- What it does: closes a service opening in the round skirt of a robot's turning deck. Fitters reach valves and a control box through it.
- Datum: the deck's axis, heights from the ground, angles from the opening's middle.
- Skirt: outside radius 710 mm, from z = 515 to 741.
- Opening: ±14°, from z = 545 to 710.
- Fixing points in the skirt: four M6 threads at ±15.3°, z = 560 and 695.
- Room: nothing may stand beyond radius 725, screw heads included, or the turning deck widens the machine.
- Duty: keeps out mud, stones and splashes; carries no load; comes off for service.
- Yearly need: four.

Only 15 mm is free outside the skirt, so the cover is a single curved sheet that lies on it, with no frame or hinge. I use 3 mm S235, laser cut flat with its holes and then rolled to a 710 mm inside radius. It stands out to 713 mm, and low button heads bring that to about 716.

The sheet laps the opening by 12 mm above and below. At the sides it runs on to ±16.5°, a lap of 31 mm, because the screws sit there: each is about 15 mm from the cover's edge and 16 mm from the opening.

The holes are 6.6 mm for M6, which takes up small errors from rolling. Four screws are quick to undo, and 3 mm is stiff enough to stay round when the cover is knocked or dropped.

CAD program (CadQuery, mm):

```python
"""Skirt cover."""

import math
import cadquery as cq


def polar(r, degrees):
    return r * math.cos(math.radians(degrees)), r * math.sin(math.radians(degrees))


def grid(xs, ys):
    return [(x, y) for x in xs for y in ys]


CLEAR = {3: 3.4, 4: 4.5, 5: 5.5, 6: 6.6, 8: 9, 10: 11, 12: 13.5}
DECK_R = 710
SKIRT_T = 10
HAND_HOLE_HALF = 14
HAND_HOLE_Z = (545, 710)
COVER_T = 3
COVER_SCREWS = grid((15.3, -15.3), (560, 695))


def rolled(r, t, z0, z1, start, end):
    """Plate rolled to the outer radius r, between two azimuths."""
    middle = (start + end) / 2
    return (
        cq.Workplane("XY", origin=(0, 0, z0))
        .moveTo(*polar(r - t, start))
        .lineTo(*polar(r, start))
        .threePointArc(polar(r, middle), polar(r, end))
        .lineTo(*polar(r - t, end))
        .threePointArc(polar(r - t, middle), polar(r - t, start))
        .close()
        .extrude(z1 - z0)
    )


def make_skirt_cover():
    part = rolled(DECK_R + COVER_T, COVER_T, HAND_HOLE_Z[0] - 12, HAND_HOLE_Z[1] + 12, -HAND_HOLE_HALF - 2.5, HAND_HOLE_HALF + 2.5)
    for angle, z in COVER_SCREWS:
        screw_hole = (
            cq.Workplane("YZ", origin=(DECK_R + COVER_T, 0, z))
            .circle(CLEAR[6] / 2)
            .extrude(-SKIRT_T)
            .rotate((0, 0, 0), (0, 0, 1), angle)
        )
        part = part.cut(screw_hole)
    return part


result = make_skirt_cover()
```
